The front bearing of a servo motor sits in an aluminium flange that loosens round it at 120 °C, so its outer ring has to be held endwise against 100 N. Taking the flange's rear face as datum, the 35 mm outer ring stands 1.5 mm proud of it, three M3 threads lie on a 46 mm circle with the first at the top, and the fixed resin of the winding begins 3.5 mm away. The surrounding housing bore is 58 mm, and a 20 mm shaft collar turns in the middle. Yearly need: 1,000.

Only 3.5 mm separates the flange from the winding, so the plate must be thin and its screw heads cannot stand up. It is a 2.8 mm ring of C45 with three countersunk M3 holes. Steel stays stiff at the 1.5 mm lip.

A pocket 35.2 mm across and 1.3 mm deep fits over the bearing. The ring stands 1.5 mm proud, so the lip touches it first and 0.2 mm stays open under the plate. The screws therefore press on the bearing, not on the flange. With that gap the plate ends 3.0 mm from the flange, 0.5 mm short of the resin.

The 30 mm bore keeps the lip on the outer ring only and clears the turning collar. The outside is 55 mm, which passes the housing bore.

The face toward the flange and the lip are turned in one chucking, so they are parallel. The holes are drilled in a jig.

The model, in CadQuery:

```python
"""Bearing plate. Its lip presses the front bearing's outer ring on the flange's shoulder; z = 0 is its rear face"""

import cadquery as cq

FLANGE_T = 11
CHAMFER = 0.5
X_HOUSING = -FLANGE_T
M3_CLEAR = 3.4
M3_COUNTERSINK = 6.9
SPIGOT_L = 5.5
BEARING_RELIEF_D = 30
FRONT_BEARING = (15, 35, 11)
X_FRONT_BEARING = -7
X_COLLAR = X_FRONT_BEARING - FRONT_BEARING[2]
X_FLANGE_BACK = X_HOUSING - SPIGOT_L
PLATE_D, PLATE_POCKET, PLATE_LIP = 55, 35.2, 1.5
CLAMP_GAP = 0.2  # stays open between plate and flange, so that the lip bears on the bearing
X_PLATE = X_COLLAR - PLATE_LIP
PLATE_T = X_FLANGE_BACK - CLAMP_GAP - X_PLATE
PLATE_CIRCLE = 46
PLATE_SCREWS = 3


def half_section(points):
    """The closed outline of (diameter, z), to revolve about z."""
    return cq.Workplane("XZ").polyline([(d / 2, z) for d, z in points]).close()


PLATE_BORE = [(PLATE_POCKET + CHAMFER, PLATE_T), (PLATE_POCKET, PLATE_T - CHAMFER / 2), (PLATE_POCKET, PLATE_LIP), (BEARING_RELIEF_D, PLATE_LIP), (BEARING_RELIEF_D, 0)]

plate = (
    half_section([(PLATE_D, 0), (PLATE_D, PLATE_T), *PLATE_BORE])
    .revolve(360, (0, 0, 0), (0, 1, 0))
    # seen from the rear face, with the first screw on +y
    .copyWorkplane(cq.Workplane("YX"))
    .polarArray(PLATE_CIRCLE / 2, 0, 360, PLATE_SCREWS)
    .cskHole(M3_CLEAR, M3_COUNTERSINK, 90)
)

result = plate
```
